Here the pen meets the machine: the part on the vertical carriage of a plotter, reaching round a fixed lid and holding the pen clamp. Lengths run upward from the carriage's middle, depths forward from the axis's back. The carriage's 60 x 60 mm seat is at depth 35, with M2.5 threads at (−12.5 and 25, ±26.5) and 3 mm dowels, 5 mm proud, at (0, ±27). The lid is 47 wide with 3 mm corners and reaches depth 53. At depth 61 lies a clamp from −30 to +3, 60 wide, with M3 screws at (−25 and −2, ±26). It holds an 11 mm barrel upright on the centreline, 0.5 mm off the face, against a sponge pad of 30 x 10 x 6 mm centred at −13.5. The right side, seen from the front, carries a sensor flag on M2.5 screws at ±4, depth 40. The tool weighs up to 1 kg, and the pad presses with some 30 N. Yearly need is 200.

A 1 kg tool loads this part lightly, so the space around the lid sets the shape: a U with 6 mm cheeks and a 7.5 mm front wall, 0.5 mm clear of the lid. It is milled from 6061 plate in two set-ups, with the flag's holes drilled in a jig.

The pad lies in a pocket 31 x 11 mm and 3.5 mm deep. With the barrel 0.5 mm off the face, the 6 mm pad is squeezed to 4 mm and grips the pen, while the clamp itself lies flat on metal. Behind the pocket 4 mm of wall is left.

The M2.5 screws to the carriage are sunk 6.5 mm so that their heads stay under the clamp's plane; their 5.3 mm counterbores leave 0.85 mm at the outer faces. The clamp's threads are 7 mm deep over the cheeks. One carriage dowel enters a hole, the other a slot. The front also has four plain 6 mm holes and two fine lines.

CAD program (FreeCAD, mm):

```python
"""Z saddle. x runs up the machine from the carriage's middle, z forward from the axis's back, and y to the left as seen from the front.
UP, DOWN and REAR are ways in this frame, not in the machine: UP is toward the clamp."""

import math
import FreeCAD as App
import Part
from FreeCAD import Vector

UP = Vector(0, 0, 1)
DOWN = Vector(0, 0, -1)
REAR = Vector(0, 1, 0)
BOTH = (-1, 1)
PITCH = 0.5  # M3
CLEARANCE = 2.9  # M2.5
WIDE_BORE = 5.3  # the counterbores of carriages and saddles: M2.5 0.2 under DIN 974
DRILL_POINT = 140
SLOT_PLAY, SLOT_TRAVEL = 0.02, 0.3  # the first dowel of a pair stands in a slot: its play across, and each way along

HEIGHT = 53
LID = (47, 17, 3)  # wide, skirt, corner
SADDLE = (60, 60)  # long, wide
SADDLE_SCREWS = (6.5, 26.5, (-12.5, 25))  # sink, y, places
WING_PIN = 27  # the two dowels between carriage and saddle, from the middle
FLAG_SCREWS = 8
LID_LINE, SADDLE_LINES = (0.6, 0.3), 15  # the two fine lines along a lid: wide, deep; their place on the Z saddle
WING_GAP = 1
ROOF = 8
SADDLE_GAP = 0.5
DOWEL, DOWEL_L = 3, 10
FLAG_RISE = 5
CLAMP_X = (-30, 3)
CLAMP_SCREWS = (-25, -2)
CLAMP_Y = 26
PEN_PAD, PEN_PAD_SINK, PEN_PAD_PLAY = (30, 10), 3.5, 0.5
TOOL_HOLES, TOOL_X, TOOL_Y = 6, (0.5, 15.5), 10  # the four plain holes in the Z saddle
CORNER_R = 1.6


def plain(d, way, point, depth):
    return Part.makeCylinder(d / 2, depth, point, way)


def drilled(core, way, point, depth):
    """A blind hole with the drill's point; depth is how deep the drill's full diameter goes."""
    tip = core / 2 / math.tan(math.radians(DRILL_POINT / 2))
    return [plain(core, way, point, depth), Part.makeCone(core / 2, 0, tip, point + way * depth, way)]


def tapped(size, way, point, depth):
    return [plain(size, way, point, depth)] + drilled(size - PITCH, way, point, depth + 2 * PITCH)


def reamed(d, way, point, depth):
    return [plain(d, way, point, depth)] + drilled(d - 0.2, way, point, depth + 0.8)


def slot(d, point, depth):
    """Goes up from point and is longer along y."""
    r, t = d / 2, SLOT_TRAVEL
    a, b = point + Vector(r, -t, 0), point + Vector(r, t, 0)
    c, e = point + Vector(-r, t, 0), point + Vector(-r, -t, 0)
    wire = Part.Wire([
        Part.LineSegment(a, b).toShape(),
        Part.Arc(b, point + Vector(0, t + r, 0), c).toShape(),
        Part.LineSegment(c, e).toShape(),
        Part.Arc(e, point + Vector(0, -t - r, 0), a).toShape(),
    ])
    return Part.Face(wire).extrude(UP * depth)


def bar(corners):
    """A prism over the saddle's whole length, through corners (y, z)."""
    points = [Vector(-SADDLE[0] / 2, y, z) for y, z in corners]
    return Part.Face(Part.makePolygon(points + points[:1])).extrude(Vector(SADDLE[0], 0, 0))


roof = HEIGHT + ROOF
wing_top = HEIGHT - LID[1] - WING_GAP
gap = LID[0] / 2 + SADDLE_GAP
side = SADDLE[1] / 2
ceiling = HEIGHT + SADDLE_GAP

half = [(gap, ceiling), (gap, wing_top), (side, wing_top), (side, roof)]
part = bar(half + [(-y, z) for y, z in reversed(half)])
corners = [e for e in part.Edges
           if abs(abs(e.CenterOfMass.y) - gap) < 0.01 and abs(e.CenterOfMass.z - ceiling) < 0.01]
part = part.makeFillet(LID[2], corners)

tools = []

# carriage
sink, screw_y, places = SADDLE_SCREWS
for x in places:
    for s in BOTH:
        point = Vector(x, s * screw_y, roof)
        tools += [plain(CLEARANCE, DOWN, point, roof - wing_top), plain(WIDE_BORE, DOWN, point, sink)]

# flag
for s in BOTH:
    tools.append(plain(2.5, REAR, Vector(s * FLAG_SCREWS / 2, -side, wing_top + FLAG_RISE), side - gap))

# wings: the hole places the piece, and the slot, which points at it, sets its angle
pin_depth = DOWEL_L / 2 + 0.5
first, second = [Vector(0, s * WING_PIN, wing_top) for s in BOTH]
tools.append(slot(DOWEL + SLOT_PLAY, first, pin_depth))
tools += drilled(DOWEL - 0.2, UP, first, pin_depth + 0.8)
tools += reamed(DOWEL, UP, second, pin_depth)

# clamp
for x in CLAMP_SCREWS:
    for s in BOTH:
        tools += tapped(3, DOWN, Vector(x, s * CLAMP_Y, roof), 7)

# tool
for x in TOOL_X:
    for s in BOTH:
        tools.append(plain(TOOL_HOLES, DOWN, Vector(x, s * TOOL_Y, roof), ROOF - SADDLE_GAP))

# pocket for the pen's pad
long, across = [size + 2 * PEN_PAD_PLAY for size in PEN_PAD]
pocket = Part.makeBox(long, across, PEN_PAD_SINK,
                      Vector(sum(CLAMP_X) / 2 - long / 2, -across / 2, roof - PEN_PAD_SINK))
uprights = [e for e in pocket.Edges if abs(e.Length - PEN_PAD_SINK) < 0.01]
tools.append(pocket.makeFillet(CORNER_R, uprights))

wide, deep = LID_LINE
for s in BOTH:
    y = s * SADDLE_LINES
    tools.append(bar([(y - wide / 2, roof), (y, roof - deep), (y + wide / 2, roof)]))

for tool in tools:
    part = part.cut(tool)

result = part
Part.show(result)
```
